Please design the sheet for a servo motor's stator stack. The stack is 80 mm long, skewed by one slot pitch over its length, and welded along its back.

- Winding: three phases, six poles, one slot per pole and phase; each slot holds 36 turns of two 0.75 mm wires in hand inside a 0.25 mm paper liner, inserted from the bore
- Rotor: 49 mm across, needs 0.5 mm of clearance
- Housing: 90 mm bore; the stack is shrunk in by 0.1 mm
- A 3.5 mm screw dog from the housing enters the stack's back by 2 mm at mid-length and takes the torque, 11 N m at peak

Speed is 4,000 rpm, so the iron sees 200 Hz. 240,000 sheets a year.

Six poles, three phases and one slot each make 18 slots. At 240,000 sheets a year a progressive die is the obvious process, and 0.5 mm M400-50A is an ordinary grade for 200 Hz.

The outside is 90.1 mm for the shrink fit, the bore 50 mm. Teeth have parallel sides 4.6 mm apart, so their flux density stays even from tip to root. The slots widen outward to a radius of 38.5 mm and have about 82 mm² each. The wires' copper is 72 × 0.44 = 32 mm², a fill of 39 %, which hand insertion can reach. The 2.2 mm mouth passes both wires side by side.

Behind the slots 6.5 mm of yoke remains. Six round notches for the weld seams and one keyway, 3.7 mm wide and 2 mm deep, all lie behind teeth, where the iron is deepest. The keyway's extra width lets the dog enter although the skew slants it.

The part in build123d (millimetres):

```python
"""Stator lamination."""

import math
from build123d import *

STATOR_D, STATOR_SHRINK = 90, 0.1  # shrunk in wet with a retaining compound for 200 C, which fills the joint when heat eases the fit
LOCK_ANGLE = 70
SHEET_T = 0.5
STATOR_BORE, SLOTS = 50, 18
SLOT_PITCH = 360 / SLOTS
TOOTH_W, SLOT_MOUTH, SLOT_FROM, SLOT_TO, SLOT_R = 4.6, 2.2, 26, 38.5, 1.5
WELD_NOTCHES, WELD_NOTCH_D, WELD_ANGLE = 6, 2.5, 30
STACK_KEYWAY_W, STACK_KEYWAY_DEPTH = 3.7, 2  # behind a tooth, at LOCK_ANGLE


def tan(angle):
    return math.tan(math.radians(angle))


def slot_shape(inset=0):
    """A slot on +x, between teeth with parallel sides."""
    side = lambda r: r * tan(SLOT_PITCH / 2) - (TOOTH_W / 2 + inset) / math.cos(math.radians(SLOT_PITCH / 2))
    near, far = SLOT_FROM + inset, SLOT_TO - inset
    with BuildSketch() as slot:
        Polygon((near, -side(near)), (far, -side(far)), (far, side(far)), (near, side(near)), align=None)
        fillet(slot.vertices().group_by(Axis.X)[-1], SLOT_R - inset)
    return slot.sketch.face()


with BuildPart() as lamination:
    with BuildSketch():
        Circle((STATOR_D + STATOR_SHRINK) / 2)
        Circle(STATOR_BORE / 2, mode=Mode.SUBTRACT)
        with PolarLocations(0, SLOTS):
            add(slot_shape(), mode=Mode.SUBTRACT)
        with PolarLocations(SLOT_FROM, SLOTS):
            Rectangle(2 * SLOT_MOUTH, SLOT_MOUTH, mode=Mode.SUBTRACT)
        with PolarLocations(STATOR_D / 2, WELD_NOTCHES, WELD_ANGLE):
            Circle(WELD_NOTCH_D / 2, mode=Mode.SUBTRACT)
        with PolarLocations(STATOR_D / 2, 1, LOCK_ANGLE):
            RectangleRounded(2 * STACK_KEYWAY_DEPTH, STACK_KEYWAY_W, SHEET_T / 2, mode=Mode.SUBTRACT)
    extrude(amount=SHEET_T)

result = lamination.part
```
